Floor plate of an indoor six-axis motion platform, 100 a year. Datum: its centre, in mm. Three corners lie 120° apart, the first towards −y; points there are (radius, offset).

Each corner carries an actuator block, 276 × 176, outer face at 682: M8 (660/528, ±115), 8 mm dowels (594, ±118). Castor below: M8 (673/603, ±45). Foot post: M12 countersunk screw (486, 0). Floor anchors: M12 (476, ±62), (654, 0).

Midway between corners, cable trunks: M5 (420, 0/±340). The +y and −x trunks need 70 × 26 cable openings (420, ±70).

Cabinet centre (−32,24), turned −30°. In its frame: M6 (±170, ±200); M6 for the plate's earth lead, on bare metal (−130, −3); Ø56 cable hole at centre. Underside cable clamps, from the plate's centre: M5 at (−119,−67), (−191,−129), (2,150), (19,244), (−43,157), (−46,252), (−152,−36), (−235,−82).

Castors and posts bear only the machine, 300 kg, and come off for work. Grout then supports the blocks; one corner may lift with 12 kN, and its three anchors draw it down with 10 kN each.

The plate has to tie three loaded corners together and carry many threads, but in work grout under the blocks spares it from acting as a beam. Grout cannot hold a corner down; its three anchors do, with 30 kN against 12 kN. On its castors the plate does span, under the machine alone: even with all 300 kg at its middle, 981 N × 638 mm on a section of 1000 × 12 mm gives 26 MPa, far below the 235 MPa at which it yields. A flat 12 mm S235 plate is enough, with no welded frame to machine afterwards.

The outline is a triangle with its corners cut off. Each short edge is 260 mm long and 710 mm from the centre, which leaves 28 mm outside the block. Laser cutting gives the outline and cable openings; the holes are then drilled and tapped through. The M8 threads run through the full thickness. The twelve castor threads are countersunk to 9 mm underneath too, because their bolts enter from below: with a lead-in only on top, under the block, each bolt would have to start at a sharp edge.

Each block is placed by one reamed 8.02 mm hole. Its second dowel sits in a milled slot, 8.05 × 10 mm, that points at the first. The slot stops the block from turning and takes up the scatter in dowel distance.

Anchor holes are 14 mm. The foot-post holes are countersunk to 27 mm, so the M12 heads lie flush. The outline is chamfered 0.5 mm.

CAD program (CadQuery, mm):

```python
"""Base plate."""

import math
import cadquery as cq

CLEARANCE = {3: 3.4, 4: 4.5, 5: 5.5, 6: 6.6, 8: 9, 12: 13.5}
LEAD_IN = 0.5
CORNERS = (0, 120, 240)
PLATE_END, PLATE_EDGE = 260, 0.5
BASE_R, BASE_T = 710, 12
ANCHOR_D, ANCHOR_R, ANCHOR_X = 14, 476, 62  # three M12 floor anchors round each lower block: two behind it, and one through the hole of its lifting eye
BLOCK_INSET = 28
BLOCK_SCREWS = [(x, y) for x in (-115, 115) for y in (22, 154)]
BLOCK_DOWELS = [(-118, 88), (118, 88)]
DOWEL_D = 8
DOWEL_SEAT, DOWEL_SLOT_L, DOWEL_SLOT_W = DOWEL_D + 0.02, 10, DOWEL_D + 0.05  # in the plates: a reamed hole places each block, and a slot that points at it clocks the block
EYE_Y = 28
CASTOR_R = 638
CASTOR_HOLES = [(x, y) for x in (-45, 45) for y in (-35, 35)]
POST_R = 486
TRUNK_R = 420
TRUNK_SCREWS = (-340, 0, 340)
DROP_X, DROP_L, DROP_W = 70, 70, 26  # where the cables drop through the base
RISER_R = 15
RISER_WAYS = {0: 320, 3: 60, 4: 150, 5: 220}
UNDER_CLAMPS = (120, 215)
CAB_TURN = -30
CAB_SHIFT = (-40, 5)
CAB_SCREWS = [(x, y) for x in (-170, 170) for y in (-200, 200)]
RISER_D = 56
BASE_EARTH_AT = (-130, -3)


def polar(r, angle):
    return r * math.cos(math.radians(angle)), r * math.sin(math.radians(angle))


def turn(angle):
    return cq.Location((0, 0, 0), (0, 0, 1), angle)


def spots(place, points):
    return [(place * cq.Location((x, y, 0))).toTuple()[0][:2] for x, y in points]


def at_corners(radius, points):
    return [p for a in CORNERS for p in spots(turn(a) * cq.Location((0, -radius, 0)), points)]


def dowel_holes(radius):
    return at_corners(radius - BLOCK_INSET, BLOCK_DOWELS[:1])


def along_edges(points):
    return [p for a in CORNERS for p in spots(turn(a + 60) * cq.Location((0, -TRUNK_R, 0)), points)]


def plate_outline(radius):
    return at_corners(radius, [(-PLATE_END / 2, 0), (PLATE_END / 2, 0)])


CABINET = turn(CAB_TURN) * cq.Location((*CAB_SHIFT, 0))
LEGS = [(a, s) for a in CORNERS for s in (-1, 1)]


def under_base(n):
    """The clamps of a loom that runs under the base, from its riser toward its drop."""
    angle, side = LEGS[n]
    riser = cq.Vector(*spots(CABINET, [polar(RISER_R, RISER_WAYS[n])])[0])
    drop = cq.Vector(*spots(turn(angle + 60 * side), [(-side * (DROP_X - 20), -TRUNK_R)])[0])
    along = (drop - riser).normalized()
    return [(riser + along * x).toTuple()[:2] for x in UNDER_CLAMPS]


CLAMPS_UNDER = [p for n in RISER_WAYS for p in under_base(n)]


def sinks(d, points):
    """Round holes through the base, with a lead-in at both ends."""
    r = d / 2
    sink = (
        cq.Workplane("XZ")
        .polyline([(0, 0), (r + LEAD_IN, 0), (r, LEAD_IN), (r, BASE_T - LEAD_IN), (r + LEAD_IN, BASE_T), (0, BASE_T)])
        .close()
        .revolve(360, (0, 0, 0), (0, 1, 0))
        .val()
    )
    return cq.Workplane("XY").pushPoints(points).eachpoint(lambda loc: sink.moved(loc), True)


BASE_TAPS = {8: at_corners(BASE_R - BLOCK_INSET, BLOCK_SCREWS) + at_corners(CASTOR_R, CASTOR_HOLES),
             6: spots(CABINET, [*CAB_SCREWS, BASE_EARTH_AT]), 5: along_edges([(x, 0) for x in TRUNK_SCREWS]) + CLAMPS_UNDER}
ANCHORS = at_corners(ANCHOR_R, [(-ANCHOR_X, 0), (ANCHOR_X, 0)]) + at_corners(BASE_R - BLOCK_INSET, [(0, EYE_Y)])
BASE_MOUTHS = {**BASE_TAPS, DOWEL_SEAT: dowel_holes(BASE_R), ANCHOR_D: ANCHORS}  # chamfered underneath too: the castor bolts and the cable clamps' screws enter there, and the others lie open
POST_HEAD = 27  # countersink for ISO 10642 M12

plate = (
    cq.Workplane("XY")
    .polyline(plate_outline(BASE_R))
    .close()
    .extrude(BASE_T)
    .faces("|Z")
    .edges()
    .chamfer(PLATE_EDGE)
)

# dowel slots
slot_x, slot_y = BLOCK_DOWELS[1]
dowel_slot = (
    cq.Workplane("XY")
    .center(slot_x, slot_y + BLOCK_INSET - BASE_R)
    .slot2D(DOWEL_SLOT_L, DOWEL_SLOT_W)
    .extrude(BASE_T)
)
for a in CORNERS:
    plate = plate.cut(dowel_slot.rotate((0, 0, 0), (0, 0, 1), a))
plate = plate.faces("|Z").edges().filter(lambda e: e.Length() < PLATE_END / 2).chamfer(LEAD_IN)

# cable drops and riser
drops = (
    cq.Workplane("XY")
    .pushPoints([(-DROP_X, -TRUNK_R), (DROP_X, -TRUNK_R)])
    .slot2D(DROP_L, DROP_W)
    .extrude(BASE_T)
)
for a in CORNERS[1:]:
    plate = plate.cut(drops.rotate((0, 0, 0), (0, 0, 1), a + 60))
plate = plate.cut(
    cq.Workplane("XY").pushPoints(spots(CABINET, [(0, 0)])).circle(RISER_D / 2).extrude(BASE_T)
)

for d, points in BASE_MOUTHS.items():
    plate = plate.cut(sinks(d, points))

# countersunk post screws
plate = (
    plate.copyWorkplane(cq.Workplane("XY", origin=(0, 0, BASE_T)))
    .pushPoints(at_corners(POST_R, [(0, 0)]))
    .cskHole(CLEARANCE[12], POST_HEAD, 90)
)

result = plate
```
